We need the cover that closes a rover wheel's hub and drives it. Measure from the hub's outer end face, inboard positive.

The hub is 90 mm across with a 78 mm bore and six M3 threads on an 84 mm circle. Its outer wheel bearing, 65 mm across, lies at 22 to 29 mm and has no other housing than your part; its outer ring turns and must be gripped. A fixed plate, 54 mm across, ends at 18 mm.

The motor's shaft carries a 22 mm square steel driver with 5 mm corners, from 17.5 mm to -1 mm. It must float slightly, so that no wheel load reaches the gearbox. Its 15 mm washer and screw head stand out to -5 mm. A 17 × 2 O-ring lies on the driver's end.

Torque peaks at 16 N m, and the bearing takes up to 410 N. Sand must stay out, yet the cover has to come off for service. Eight a year.

Three jobs share one axis here: locating on the hub, holding the bearing and turning the wheel. So the cap is turned from 6061, with spigot, bearing seat and bore in one chucking; the square socket follows on the mill.

A 5 mm flange matches the hub's 90 mm. Behind it a 78 mm spigot, 4 mm long, centres the cap, and a 70 mm sleeve reaches in to the bearing. Its seat is bored 0.04 mm under 65. On this diameter aluminium outgrows steel by 0.00075 mm per °C, so with a press of 0.02 mm the grip would be gone some 27 °C above room temperature, in the sun and round a working motor, and the ring could creep. 0.04 mm holds to about 70 °C. It also squeezes the thin ring by about 0.012 mm, and a normal bearing may have only 0.006 mm of clearance, so the wheel's designer is asked for one with C3 clearance, at least 0.018 mm. The cap is warmed to 60 °C to slide on, and the hub's end to 40 °C, since the spigot has 0.06 mm of play in its bore and grows by 0.07 mm.

The socket is 22.2 mm square, which gives the driver 0.2 mm of play. A 36 mm boss surrounds it, with 4.2 mm of wall at the corners; the metal round the boss is milled away.

A 17 mm hole clears the shaft's screw. The O-ring sits between driver and socket floor in a 1.6 mm gap, squeezed by 0.4 mm. Two M3 threads in the flange let screws jack the cap off its bearing.

The part in CadQuery (millimetres):

```python
"""Hub cap. z runs outward from the wheel's middle plane; the hub's outer end face, the brief's datum, is at z = 60."""

import math
import cadquery as cq

CLEAR = {3: 3.4, 4: 4.5, 5: 5.5, 6: 6.6, 8: 9, 10: 11}  # ISO 273 clearance holes
EDGE = 0.4  # lead-in chamfer of bores, spigots and shaft ends
PILOT_PLAY = 0.06  # comes off every spigot
CAP_SEAT_PRESS = 0.04  # held closer than P7, which may leave only 0.021; the aluminium seat outgrows the steel ring, but with 0.04 it still grips at 70 C
WHEEL_MOTOR = dict(d=38, case=[(38, 80), (26, 122), (22, 138)], pilot=22, pcd=30, shaft=12, collar=6.5, reach=24.7, key=(4, 18), keyway=7.8)  # four-stage gearhead, motor, encoder
WHEEL_BEARING = (50, 65, 7)
WHEEL_BEARING_W = (-8, 31)
AXLE_END = WHEEL_BEARING_W[1] + WHEEL_BEARING[2]
MOTOR_PLATE_SPIGOT = 2
WHEEL_MOTOR_W = AXLE_END - MOTOR_PLATE_SPIGOT
HUB_D = 90
HUB_W1 = 60
HUB_BORE = 78
HUB_CAP_W = 65
HUB_CAP_PCD = 84
CAP_BOSS_D, CAP_BOSS_W, CAP_POCKET_D, CAP_RECESS_D = 36, 49, 61, 17
DOG = 22
DOG_CORNER = 5
DOG_PLAY = 0.2
DOG_RING_GAP = 1.6
DOG_W1 = WHEEL_MOTOR_W + WHEEL_MOTOR["reach"] + 0.3


def broken(section):
    """A turned section (diameter, z) as (radius, z), with its outer corners chamfered."""
    points = [cq.Vector(d / 2, z) for d, z in section]
    turn = math.copysign(1, sum(a.cross(b).z for a, b in zip(points, points[1:] + points[:1])))
    out = []
    for before, p, after in zip(points[-1:] + points, points, points[1:] + points[:1]):
        a, b = p - before, after - p
        square = a.normalized().cross(b.normalized()).z * turn > 0.99
        out += [p - a.normalized() * EDGE, p + b.normalized() * EDGE] if square and p.x > 0 and min(a.Length, b.Length) > 3.5 * EDGE else [p]
    return [(p.x, p.y) for p in out]


CAP_SEAT_D = WHEEL_BEARING[1] - CAP_SEAT_PRESS
HUB_CAP_SECTION = [
    (CAP_RECESS_D, HUB_CAP_W), (HUB_D, HUB_CAP_W), (HUB_D, HUB_W1), (HUB_BORE - PILOT_PLAY, HUB_W1), (HUB_BORE - PILOT_PLAY, HUB_W1 - 4),
    (WHEEL_BEARING[1] + 5, HUB_W1 - 4), (WHEEL_BEARING[1] + 5, WHEEL_BEARING_W[1]), (CAP_SEAT_D, WHEEL_BEARING_W[1]), (CAP_SEAT_D, AXLE_END),
    (CAP_POCKET_D, AXLE_END), (CAP_POCKET_D, CAP_BOSS_W), (CAP_RECESS_D, CAP_BOSS_W)]
CAP_FLOOR_W = DOG_W1 + DOG_RING_GAP

# the square socket of the driver, and the hollow round its boss
boss_plane = cq.Plane.XY(origin=(0, 0, CAP_BOSS_W))
socket = (
    cq.Workplane(boss_plane)
    .rect(DOG + DOG_PLAY, DOG + DOG_PLAY)
    .extrude(CAP_FLOOR_W - CAP_BOSS_W)
    .edges("|Z")
    .fillet(DOG_CORNER - 0.5)
)
hollow = (
    cq.Workplane(boss_plane)
    .circle(CAP_POCKET_D / 2)
    .circle(CAP_BOSS_D / 2)
    .extrude(CAP_FLOOR_W - CAP_BOSS_W)
)

outer_face = cq.Workplane("XY", origin=(0, 0, HUB_CAP_W))

result = (
    cq.Workplane("XZ")
    .polyline(broken(HUB_CAP_SECTION))
    .close()
    .revolve(360, (0, 0, 0), (0, 1, 0))
    .cut(hollow)
    .cut(socket)
    .copyWorkplane(outer_face)
    .polarArray(HUB_CAP_PCD / 2, 30, 360, 6)
    .hole(CLEAR[3], HUB_CAP_W - HUB_W1)
    .copyWorkplane(outer_face)
    .pushPoints([(HUB_CAP_PCD / 2, 0), (-HUB_CAP_PCD / 2, 0)])  # two screws in these jack it off its bearing
    .hole(3, HUB_CAP_W - HUB_W1)
)
```
